- Gives the screws of a small lid hinge something to hold in, under a thin plastic wall: 1.5 mm ABS on the lid side, 1.6 mm nylon on the body side. The same part serves both.
- Hinge leaf: 1 mm thick, with two M2 x 6 screws 7 mm apart, 13 mm from the hinge axis.
- Load: the hinge's friction of 0.2 N m. As the lid opens, it pries each leaf over its far end, 3 mm beyond the screws, which is 67 N over the two screws.
- Under the shut lid, the body's edge lies 10.2 mm from the hinge axis and 4.3 mm below the outer skin. The part must not land on it.
- Free room beyond that edge: 15 mm away from the axis, 30 mm along it.
- Outdoor use; 800 a year.

Plastic 1.5 mm thick won't hold an M2 thread, so the screws need metal behind it. After the leaf and the wall, an M2 x 6 has about 3.5 mm left. A 3 mm plate uses nearly all of that and gives seven turns of thread.

On the lid, wall and plate together are 4.5 mm deep, more than the 4.3 mm down to the body's edge. The plate therefore has to lie wholly beyond that edge. I put the screw line 2.4 mm from its near side, which then starts 10.6 mm from the axis, 0.4 mm clear.

The rest of the plate spreads the pull: 26 x 11 mm of bonded face for 67 N, or 0.23 N/mm². It is laser-cut from 6061 sheet with 2 mm corners, tapped, and tumbled to take off the burrs.

CAD program (OpenSCAD, mm):

```openscad
// Hinge doubler. Bonded under the lid or the shell, where it takes a leaf's two screws and spreads their pull.
//
// The origin is midway between the screws, on the face away from the wall. The hinge axis runs along x, 13 mm off toward -y.

$fn = 96;

hinge_pitch = 7;
doubler = [26, 11, 3];
doubler_edge = 2.4;
corner_r = 2;
hole_r = 1;
eps = 0.01;

module doubler_plan() {
    translate([-doubler[0] / 2, -doubler_edge])
        offset(r = corner_r)
            offset(delta = -corner_r)
                square([doubler[0], doubler[1]]);
}

difference() {
    linear_extrude(height = doubler[2])
        doubler_plan();
    for (x = [-hinge_pitch / 2, hinge_pitch / 2])
        translate([x, 0, -eps])
            cylinder(r = hole_r, h = doubler[2] + 2 * eps);
}
```
